Three arms grip a drum from below, and they all hinge on this fixed piece at the top of a post. Datum: post axis, in the plane of the arm pivots.

The post's shoulder is 10.5 mm below the datum. Above it, the post is 19.03 mm in diameter for 18 mm. The arms are bars 3.42 mm thick and 15 mm wide, ending 7.5 mm beyond their pivots. They lie 120° apart on 5 mm rivets at 27 mm radius, with a grip of about 10 mm, and swing from 3° to 86° above horizontal. When they are folded, a link passes each arm on one side, 8.7 mm from the arm's mid-plane; the rivet's tail needs 1.1 mm there. Lower down the link slants inward, and 8.3 mm below the datum it is only 5.8 mm from that plane.

Tightening lifts the hub with 425 N, and a knock on one arm adds up to 310 N. One pivot then takes about 650 N. It sits under the drum, must look bright, and is needed 20,000 times a year.

The passing links limit the forks' width. At 10 mm, a fork reaches 5 mm from the arm's mid-plane, and with the rivet's tail about 6.1 mm, so the link clears the tail by over 2 mm. The fork's lower edge, 4.8 mm out after draft, comes closer to the slanting part of the link: 1 mm sideways, or about 0.8 mm square to the slant. A 3.62 mm slot leaves 3.19 mm cheeks, where a rivet presses with 650 / (2 × 3.19 × 5) = 20 MPa.

Such low pressures suit zinc, and die-casting forms all three forks at once, with slots open along the pull and 1.2° of draft.

The boss is 26.5 mm across and 21 mm high. Its 19.00 mm bore enters 18.5 mm from below and leaves a 2.5 mm cap that covers the post's end. The post presses in 0.03 mm tight. A 3 mm cross pin, 2 mm below the pivots, backs the press fit against the lift.

Bore and rivet holes are finished after casting. The hub is chrome-plated, with its press bore kept bare.

The part in FreeCAD (millimetres):

```python
"""Hub."""

import math

import FreeCAD as App
import Part
from FreeCAD import Vector

PIN_D = 3
DRAFT = 1.2
PIVOT, FORK_W, FORK_END, FORK_ROOT_H, FORK_END_H = 27, 10, 7.8, 18, 14
RIVET_HOLE = 5.1
FORK_PLAY = 0.2
BAR_T = 3.42
HUB_D, HUB_H, HUB_PIN_Z = 26.5, 21, -2
HUB_BORE = 19
HUB_SEAT = 18.5

ORIGIN, Z_AXIS = Vector(0, 0, 0), Vector(0, 0, 1)


def drilled(start, direction, d, depth):
    """The room that a twist drill takes."""
    start, direction = Vector(*start), Vector(*direction)
    shank = Part.makeCylinder(d / 2, depth, start, direction)
    tip = Part.makeCone(d / 2, 0, 0.3 * d, start + direction * depth, direction)
    return shank.fuse(tip)


def drafted_block(bottom, top, h):
    """A block that stands on the XY plane, its bottom and top each given as (x from, x to, width)."""
    x1, x2, w = bottom
    top_x1, top_x2, top_w = top
    block = Part.makeWedge(x1, 0, -w / 2, -top_w / 2, top_x1, x2, h, w / 2, top_w / 2, top_x2)
    return block.rotated(ORIGIN, Vector(1, 0, 0), 90)


def three(shape):
    """The shape at each of the three forks."""
    return [shape.rotated(ORIGIN, Z_AXIS, 120 * k) for k in range(3)]


def forked_body(d, down, up, pivot, bar, root):
    """A boss with three forks for bars of that thickness, drafted both ways from the plane of the pivots."""
    r, end = d / 2, pivot + FORK_END
    h = down + 1
    inset = h * math.tan(math.radians(DRAFT))

    # The fillets between boss and forks keep their axes as the draft widens them
    fillet = 2
    fillet_y = FORK_W / 2 + fillet
    fillet_x = math.sqrt((r + fillet) ** 2 - fillet_y**2)
    angle = math.degrees(math.atan2(fillet_y, fillet_x))

    fork = drafted_block(
        (fillet_x, end, FORK_W), (fillet_x, end - inset, FORK_W - 2 * inset), h
    )
    corners = [ORIGIN, Vector(fillet_x, -fillet_y, 0), Vector(fillet_x, fillet_y, 0), ORIGIN]
    fork_root = Part.Face(Part.makePolygon(corners)).extrude(Vector(0, 0, h))
    for corner in corners[1:3]:
        fork_root = fork_root.cut(Part.makeCone(fillet, fillet + inset, h, corner, Z_AXIS))
    boss = Part.makeCone(r, r - inset, h, ORIGIN, Z_AXIS, 120 - 2 * angle)
    boss = boss.rotated(ORIGIN, Z_AXIS, angle)

    pieces = three(boss) + three(fork_root) + three(fork)
    half = pieces[0].multiFuse(pieces[1:]).removeSplitter()

    # Slots for the bars, with rounded corners at the root
    slot_w, slot_r = bar + FORK_PLAY, 0.5
    x, y = root + slot_r, slot_w / 2 - slot_r
    sides = drafted_block((x, root + end, slot_w), (x, root + end, slot_w + 2 * inset), h)
    floor = drafted_block((root, x, 2 * y), (root - inset, x, 2 * y), h)
    rounds = []
    for corner, turn in ((Vector(x, y, 0), 90), (Vector(x, -y, 0), 180)):
        quarter = Part.makeCone(slot_r, slot_r + inset, h, corner, Z_AXIS, 90)
        rounds.append(quarter.rotated(corner, Z_AXIS, turn))
    slot = sides.multiFuse([floor, *rounds]).removeSplitter()
    for cutter in three(slot):
        half = half.cut(cutter)
    body = half.fuse(half.mirror(ORIGIN, Z_AXIS))

    lower, upper = (
        [
            Vector(0, 0, s * z),
            Vector(r - 0.8, 0, s * z),
            Vector(r + 0.8, 0, s * FORK_ROOT_H / 2),
            Vector(end + 0.5, 0, s * FORK_END_H / 2),
        ]
        for s, z in ((-1, down), (1, up))
    )
    profile = Part.Face(Part.makePolygon([*lower, *reversed(upper), lower[0]]))
    envelope = profile.revolve(ORIGIN, Z_AXIS, 360)
    rim = [e for e in envelope.Edges if isinstance(e.Curve, Part.Circle) and e.Curve.Radius > end]
    envelope = envelope.makeFillet(4, rim)
    return body.common(envelope)


def rivet_holes(pivot):
    hole = drilled((pivot, FORK_W, 0), (0, -1, 0), RIVET_HOLE, 2 * FORK_W)
    return three(hole)


def hub_body():
    """The hub before its bore and holes."""
    return forked_body(HUB_D, HUB_H / 2, HUB_H / 2, PIVOT, BAR_T, HUB_D / 2)


bore = Part.makeCylinder(HUB_BORE / 2, HUB_SEAT, Vector(0, 0, -HUB_H / 2))
hub = hub_body().cut(bore)
for rivet_hole in rivet_holes(PIVOT):
    hub = hub.cut(rivet_hole)
hub = hub.cut(drilled((-HUB_D / 2, 0, HUB_PIN_Z), (1, 0, 0), PIN_D, HUB_D))

result = hub.removeSplitter()
Part.show(result)
```
